Please design the swinging jaw of long-nose locking pliers. Datum: its pivot, with the closed gripping line along -x, the tips at x = -70.5, and the fixed jaw on the +y side.

The pivot is a 4.85 mm pin in a channel 7 mm wide inside. A handle fork, also 7 mm inside, pushes on a second 4.85 mm pin at (-9.6, -22.6) with up to 6 kN, forward and 15 degrees away from the fixed jaw. The tips then press with 1.65 kN, and the pivot carries about 6.6 kN. Round the pivot the fixed jaw leaves a clear radius of 7.2 mm.

The fixed jaw's face has 24 grooves at 1.35 mm pitch from the tip, six at 2.1 mm, then a flat anvil 2.2 mm wide from x = -23 to -16.5, for nipping wire. The anvil is set back 0.6 degrees about the pivot, some 0.2 mm, so that the tips meet first. A return spring of 0.7 mm wire hooks in at (-2.6, -12.5); its hook is 3.4 mm inside.

The nose must pass 25 mm into an 8 mm slot. Damp use; 200,000 a year.

Both pins and the tips load this piece hard, so it is 42CrMo4, drop forged and hardened to 50 HRC. The plate is ground to 6.8 mm, which leaves 0.1 mm a side in channel and fork. On the pivot the pressure is 6,600 / (6.8 × 4.85) = 200 MPa.

The lug stays within about 6.1 mm of the pivot, clear of the fixed jaw. The nose is 7.0 mm wide at 25 mm depth, with 6 degrees of draft on its back.

Teeth to match the fixed jaw run straight across, so one broach stroke cuts them all. Behind them the blade is bevelled from both sides at 35 degrees and closes on the anvil as the noses spring.

The spring's hook could not close round a 6.8 mm plate, so a dish on each side leaves a 2.2 mm web with a 3 mm hole. A shallow panel is sunk in each face. Nickel plating protects the steel.

The model, in FreeCAD:

```python
"""Moving jaw."""

from math import radians, sin, tan

import FreeCAD as App
import Part
from FreeCAD import Vector

B_IN_JAW = (-9.6, -22.6)
PIVOT = 5
PLATE, DRAFT, EDGE_R, TIP_X = 6.8, 6, 0.8, -70.5
NOSE = [(-71, -0.6, 4.1, 4.6, 1.2), (-22, 0.6, 13.1, 9.2, 2.8)]  # x, face, back, width, radius of the back
STEP_AT, STEP_R = (-35, 0.5), 11.5  # where the nose steps down to the plate
FINE_PITCH, FINE_TEETH, FACE_ANGLE = 1.35, 24, 2
COARSE_PITCH, COARSE_ROOTS = 2.1, (2.6, 2.9, 3.0, 2.9, 2.7, 2.3)
BROACH_T = 12  # the body of a broach, behind its edge
CUTTER_X = (-23, -13.5)
BEVEL = 35
MOVING_PLATE = [(-36, -4, 1.5), (-36, -9.8, 1.5), (-23, -12.3, 12), (-18.2, -20, 20), (-11.8, -29.4, 5), (-3.4, -25.6, 5), (-3.8, -18.6, 2), (0.7, -15.2, 3),
                (0.1, -7, 3), (7.4, -2.4, 5.5), (3.6, 6.6, 5.5), (-4.6, 5, 4), (-6, 0, 1.5), (-23.7, 0, 1.3), (-26.5, -4, 1)]  # the lug round the pivot
EYE_AT, EYE_D, DISH_D, DISH_FLOOR_D, WEB = (-2.6, -12.5), 3, 10.4, 6.4, 2.2
PANEL_AT, PANEL_ANGLE, PANEL_L, PANEL_W, PANEL_DEPTH = (-16.2, -10.2), -30, 14.4, 6.2, 0.6

X, Y, Z = Vector(1, 0, 0), Vector(0, 1, 0), Vector(0, 0, 1)


def directions(corners, k):
    """Corner k, the directions to its neighbours and half the angle between them."""
    corner = Vector(*corners[k][:2])
    before = (Vector(*corners[k - 1][:2]) - corner).normalize()
    after = (Vector(*corners[(k + 1) % len(corners)][:2]) - corner).normalize()
    return corner, before, after, before.getAngle(after) / 2


def profile(corners):
    """A closed wire through corners (x, y, radius)."""
    edges, first, last = [], None, None
    for k, (_, _, r) in enumerate(corners):
        corner, before, after, half = directions(corners, k)
        start = corner + before * (r / tan(half))
        if k:
            edges.append(Part.LineSegment(last, start).toShape())
        else:
            first = start
        last = start
        if r:
            middle = corner + (before + after).normalize() * (r / sin(half) - r)
            last = corner + after * (r / tan(half))
            edges.append(Part.Arc(start, middle, last).toShape())
    edges.append(Part.LineSegment(last, first).toShape())
    return Part.Wire(edges)


def inset(corners, distance):
    """Counter-clockwise corners moved inwards, their arcs round the same centres."""
    moved = []
    for k, (_, _, r) in enumerate(corners):
        corner, before, after, half = directions(corners, k)
        shift = distance if after.cross(before).z > 0 else -distance
        corner = corner + (before + after).normalize() * (shift / sin(half))
        moved.append((corner.x, corner.y, r - shift))
    return moved


def tooth_roots():
    """The roots of the 90 degree grooves, from the tip."""
    fine = [(TIP_X + FINE_PITCH * (k + 0.5), FINE_PITCH * (0.5 + k * tan(radians(FACE_ANGLE)))) for k in range(FINE_TEETH)]
    return fine + [(TIP_X + FINE_PITCH * FINE_TEETH + COARSE_PITCH * (k + 0.5), y) for k, y in enumerate(COARSE_ROOTS)]


def tooth_line():
    """The edge of the broach that cuts the teeth and the wire cutter's face."""
    roots = tooth_roots()
    line = [(roots[0][0] - roots[0][1] - BROACH_T, -BROACH_T), roots[0]]
    for (x0, y0), (x1, y1) in zip(roots, roots[1:]):
        fall = (x1 - x0 + y0 - y1) / 2
        line += [(x0 + fall, y0 - fall), (x1, y1)]
    heel, end = sum(roots[-1]), CUTTER_X[1] + 4
    return [*line, (heel, 0), (end, 0), (end, -BROACH_T)]


def polygon(points):
    """A closed wire with straight sides."""
    return Part.makePolygon([*points, points[0]])


def nose(top):
    """The upper half of a jaw's forged nose, on +y; it steps down to the plate's face at top."""
    lean = tan(radians(DRAFT))
    sections = []
    for x, face, back, width, r in NOSE:
        z = width / 2
        section = profile([(face, 0, 0), (back, 0, 0), (back - z * lean, z, r), (face + z * lean, z, 0)])
        section.Placement = App.Placement(Vector(x, 0, 0), App.Rotation(Vector(1, 1, 1), 120))
        sections.append(section)
    tip_points = [(TIP_X - lean, -1), (TIP_X + 5 * lean, 5), (TIP_X - 2, 5), (TIP_X - 2, -1)]
    tip = Part.Face(polygon([Vector(x, -20, z) for x, z in tip_points])).extrude(Y * 40)
    step = Part.Face(
        profile([(STEP_R + top * lean, 0, 0), (STEP_R, top, 1), (STEP_R - 2.5, top + 2.5, 0), (25, top + 2.5, 0), (25, 0, 0)])
    )
    centre = Vector(*STEP_AT, 0)
    step.Placement = App.Placement(centre, App.Rotation(Z, -20) * App.Rotation(X, 90))
    step = step.revolve(centre, Z, 120)
    return Part.makeLoft(sections, True).cut(tip).cut(step)


def plate(corners, top):
    """The upper half of a jaw's forged plate."""
    upper = profile(inset(corners, top * tan(radians(DRAFT))))
    upper.translate(Z * top)
    body = Part.makeLoft([profile(corners), upper], True, True)
    top_face = max(body.Faces, key=lambda face: face.CenterOfMass.z)
    return body.makeFillet(EDGE_R, top_face.Edges)


def slot(length, width, z):
    """A closed wire with round ends, along x."""
    r = width / 2
    x = length / 2 - r
    a, b, c, d = Vector(-x, -r, z), Vector(x, -r, z), Vector(x, r, z), Vector(-x, r, z)
    curves = [
        Part.LineSegment(a, b),
        Part.Arc(b, Vector(x + r, 0, z), c),
        Part.LineSegment(c, d),
        Part.Arc(d, Vector(-x - r, 0, z), a),
    ]
    return Part.Wire([curve.toShape() for curve in curves])


def moving_forging():
    """The upper half of the moving jaw before it is cut."""
    (x0, x1), rise = CUTTER_X, tan(radians(BEVEL))
    # blade, bevelled from both sides
    sections = []
    for grow, y0, y1, z in [(-0.5, 1, 2, -rise), (0.5, -5, 2, 5 * rise)]:
        left, right = x0 - grow, x1 + grow
        sections.append(polygon([Vector(left, y0, z), Vector(right, y0, z), Vector(right, y1, z), Vector(left, y1, z)]))
    bevel = Part.makeLoft(sections, True, True)
    # dish for the spring's hook
    dish = Part.makeCone(DISH_FLOOR_D / 2, DISH_D - DISH_FLOOR_D / 2, PLATE - WEB, Vector(*EYE_AT, WEB / 2))
    # sunk panel
    panel = Part.makeLoft(
        [
            slot(PANEL_L - 2 * PANEL_DEPTH, PANEL_W - 2 * PANEL_DEPTH, 0),
            slot(PANEL_L + 2 * PANEL_DEPTH, PANEL_W + 2 * PANEL_DEPTH, 2 * PANEL_DEPTH),
        ],
        True,
        True,
    )
    panel.Placement = App.Placement(Vector(*PANEL_AT, PLATE / 2 - PANEL_DEPTH), App.Rotation(Z, PANEL_ANGLE))
    return (
        plate(MOVING_PLATE, PLATE / 2)
        .cut(bevel)
        .cut(dish)
        .cut(panel)
        .fuse(nose(PLATE / 2).mirror(Vector(0, 0, 0), Y))
        .removeSplitter()
    )


half = moving_forging()
broach = Part.Face(polygon([Vector(x, -y, -6) for x, y in tooth_line()])).extrude(Z * 12)

result = half.fuse(half.mirror(Vector(0, 0, 0), Z)).removeSplitter().cut(broach)
for (x, y), diameter in [((0, 0), PIVOT), (B_IN_JAW, PIVOT), (EYE_AT, EYE_D)]:
    result = result.cut(Part.makeCylinder(diameter / 2, 20, Vector(x, y, -10)))
result = result.removeSplitter()
Part.show(result)
```
